Please design the front handle of a hand plane. The user's palm presses it down with up to 150 N and steers with it.

Heights are from the floor of its socket in the iron body. The socket is 29 mm across and 2.5 mm deep. A cast boss stands in its centre, 13.5 mm across at the foot, 12.5 at the top and 9.5 high. A 5.5 mm steel rod rises from the boss on the same axis to 54.5 mm. A round nut, 10.8 mm across and 16 mm high, runs on the rod and clamps the handle; its lower face sits at 46.5 mm. The nut must not stand proud of the handle, and a screwdriver must reach it from above.

Expect damp hands and an unheated workshop. We need 20,000 a year.

The handle needs a comfortable top, a foot that fits the socket, and a stepped hole for boss, rod and nut. Beech, copy turned from dowel and lacquered against damp hands, gives all of it around one axis.

The foot is 27 mm across, 1 mm clear of the socket all round. A 15.1 mm recess, 14 mm deep, clears the rough cast boss by 0.8 mm a side. Above it a 7.9 mm bore passes the rod. An 11.1 mm counterbore from the top seats the nut at 46.5 mm. The knob is 63 mm high, so the nut ends just below the crown.

The palm rests on a 41 mm ball. Below it the fingers close round a waist of about 20 mm. The smallest section is at the top of the recess, where nearly 4 mm of wood remains: 150 N on 230 mm² is 0.65 MPa, very little for beech.

The part in OpenSCAD (millimetres):

```openscad
// Knob.

$fn = 96;

KNOB_H = 63;
KNOB_BALL_D = 41;
KNOB_FOOT_D = 27;
// [radius, z] or [radius, z, fillet]
KNOB = [
    [KNOB_FOOT_D / 2, 0],
    [15, 8, 8],
    [7.5, 20.5, 13],
    [13.5, 29.5, 6],
    [KNOB_BALL_D / 2, 37, 19],
    [KNOB_BALL_D / 2, 60.5, 17],
    [5, KNOB_H]
];
KNOB_BORE = 7.9;
KNOB_RECESS = 15.08;
NUT_BORE = 11.1;
RECESS_H = 14;
KNOB_NUT_Z = 46.5;
eps = 0.01;

function xy(c) = [c[0], c[1]];
function unit(v) = v / norm(v);

// The arc that rounds corner p, between its neighbours a and b.
function fillet(a, p, b, radius) =
    let (
        u = unit(a - p),
        v = unit(b - p),
        half = acos(u * v) / 2,
        centre = p + unit(u + v) * radius / sin(half),
        from = p + u * radius / tan(half) - centre,
        start = atan2(from[1], from[0]),
        sweep = sign(cross(p - a, b - p)) * (180 - 2 * half),
        steps = ceil($fn * abs(sweep) / 360)
    )
    [for (i = [0 : steps])
        let (angle = start + sweep * i / steps)
        centre + radius * [cos(angle), sin(angle)]];

module outline(corners) {
    last = len(corners) - 1;
    polygon([
        for (i = [0 : last])
            let (c = corners[i])
            each len(c) > 2
                ? fillet(xy(corners[i - 1]), xy(c), xy(corners[i + 1]), c[2])
                : [c]
    ]);
}

// A solid of revolution about z through [radius, z] corners.
module turned(corners) {
    rotate_extrude()
        outline([
            [0, corners[0][1]],
            each corners,
            [0, corners[len(corners) - 1][1]]
        ]);
}

module knob() {
    difference() {
        turned(KNOB);
        translate([0, 0, -eps])
            cylinder(d = KNOB_BORE, h = KNOB_H + 2 * eps);
        translate([0, 0, KNOB_NUT_Z])
            cylinder(d = NUT_BORE, h = KNOB_H - KNOB_NUT_Z + eps);
        translate([0, 0, -eps])
            cylinder(d = KNOB_RECESS, h = RECESS_H + eps);
    }
}

knob();
```
